A cart's battery lifts out together with the hatch above it, and this part joins the two. There is one under each handle, 400 a year.

Use the handle's centre as datum, x pointing to the pack's near end, in mm. The handle's cup, 54 x 104 (x by y), passes down through your part into the pack. The pack's top has M5 threads at x ±22, y ±62, and ends at x 31 and y ±70; its edges are rounded by 5, so the flat stops at x 26 and y ±65. The recess for the cup is 62 x 108 and open at the near end. The hatch is 1.9 mm sheet, 1.3 kg, lying 4.8 above the pack. Its M5 screws come down at x 72, y ±78.

A fixed frame surrounds the pack at your level. Its opening reaches x 43 and y ±82, with notches to x 83 between y 63 and 93 on both sides. Anyone pressing on the hatch pushes it onto that frame after 0.5 mm.

The hatch lies 4.8 mm above the pack, so one flat plate of 4.76 mm S235 fills the gap and carries the hatch directly. It is laser cut and zinc plated.

The body is 76 x 150 mm with a 55 x 105 opening for the handle's cup. Four countersunk M5 screws fix it to the pack; their heads must be flush, because the hatch lies on top.

The hatch's screws are beyond the pack's end, so two ears reach out to x 80. They are 16 mm wide, pass through the frame's notches with 3 mm at the tip and 7 mm at the sides, and are tapped M5. They hold the hatch's 1.3 kg. Harder pressure ends on the frame, but first bends an ear by up to 0.5 mm: over the 46 mm from the pack's flat to the screw, a strip of 16 x 4.76 mm then takes about 465 N and 350 MPa, above the 235 MPa at which S235 yields. A heel on a hatch screw can so leave an ear bent, but by less than 0.2 mm, which still keeps the hatch off the frame. Lifting doesn't load the ears: the handles are fixed to the pack itself. Rounded outer corners help the plate past the frame on the way down.

The part in CadQuery (millimetres):

```python
"""Battery carrier. About its handle. Carries the hatch on the pack; its ears take the hatch's screws."""

import cadquery as cq

T5 = 4.76
CLEAR = {3: 3.4, 4: 4.5, 5: 5.5, 6: 6.6, 8: 9, 10: 11}  # ISO 273
SINK = 2.24  # ISO 10642: head over thread
HATCH_SCREWS = [(x, y) for x in (-206, 206) for y in (-78, 78)]
HANDLE_X = 134
HANDLE_CUP = (54, 104, 24)
CARRIER_SIZE = (76, 150)
CARRIER_EAR = 8
CARRIER_SCREWS = [(x, y) for x in (-22, 22) for y in (-62, 62)]

x, y = (size / 2 for size in CARRIER_SIZE)
ears = [(u - HANDLE_X, v) for u, v in HATCH_SCREWS if u > 0]
tip, near, far = ears[1][0] + CARRIER_EAR, ears[1][1] - CARRIER_EAR, ears[1][1] + CARRIER_EAR
half = [(x, near), (tip, near), (tip, far), (x, far), (x - far + y, y), (-x, y)]

cup = (
    cq.Workplane("XY")
    .rect(HANDLE_CUP[0] + 1, HANDLE_CUP[1] + 1)
    .extrude(T5)
    .edges("|Z")
    .fillet(3)
)

result = (
    cq.Workplane("XY")
    .polyline([*half, *((u, -v) for u, v in reversed(half))])
    .close()
    .extrude(T5)
    .edges("|Z")
    .edges("not (<X or >X)")
    .fillet(3)
    .edges("|Z")
    .edges("<X or >X")
    .fillet(6)
    .cut(cup)
    .faces(">Z")
    .workplane(origin=(0, 0, 0))
    .pushPoints(CARRIER_SCREWS)
    .cskHole(CLEAR[5], SINK * 5, 90)
    .faces(">Z")
    .workplane(origin=(0, 0, 0))
    .pushPoints(ears)
    .hole(5)
)
```
